An operator steers a hanging load by a console on the end of this arm. From the arm's fixed end, the console's back is 330 mm out. The two grips are 430 mm out and 181 mm to each side, and either may be pressed down with 400 N. Eight air hoses, a bundle 25 mm across, come from the console inside the arm. They must leave upward close to the fixed end, without chafing; the edging strip for cut edges is 1.2 mm thick. Yearly number: 200.

The hoses want a hollow arm and the off-centre push wants a closed one, so I use square tube: 40 x 40 x 3 mm in S235, sawn to 330 mm. Its 34 mm bore takes the bundle with room to pull hoses through.

They leave by a slot milled in the top wall, 80 x 28 mm with 6 mm corners, from 15 to 95 mm off the fixed end. With edging it is 25.6 mm wide. This is the weakest place. At its near end 400 N x 415 mm is 166 N m, and the slotted section sees about 67 MPa. The slot also opens the tube to the 72 N m of twist from one grip. Its short length and the closed tube at both ends limit that, but I want it proof-loaded.

CAD program (FreeCAD, mm):

```python
"""Handle arm."""

import FreeCAD as App
import Part
from FreeCAD import Vector

ARM = (40, 40, 3, 4.5)
ARM_L = 330
ARM_SLOT, ARM_SLOT_X = (80, 28, 6), -55  # the hoses leave here: length, width, corner radius


def rounded_bar(length, width, height, corner, axis, radius):
    """A box with the edges along axis rounded."""
    box = Part.makeBox(length, width, height, corner)
    edges = [e for e in box.Edges if abs(e.tangentAt(e.FirstParameter).dot(axis)) > 0.99]
    return box.makeFillet(radius, edges)


def tube(size, length):
    """A square tube from the origin along -x."""
    width, height, wall, radius = size
    outer = rounded_bar(
        length, width, height,
        Vector(-length, -width / 2, -height / 2), Vector(1, 0, 0), radius,
    )
    # the bore runs 1 mm past both ends
    bore = rounded_bar(
        length + 2, width - 2 * wall, height - 2 * wall,
        Vector(-length - 1, wall - width / 2, wall - height / 2), Vector(1, 0, 0), radius - wall,
    )
    return outer.cut(bore)


slot_length, slot_width, slot_radius = ARM_SLOT
slot = rounded_bar(
    slot_length, slot_width, ARM[1],
    Vector(ARM_SLOT_X - slot_length / 2, -slot_width / 2, 0), Vector(0, 0, 1), slot_radius,
)
arm = tube(ARM, ARM_L).cut(slot)

result = arm
Part.show(result)
```
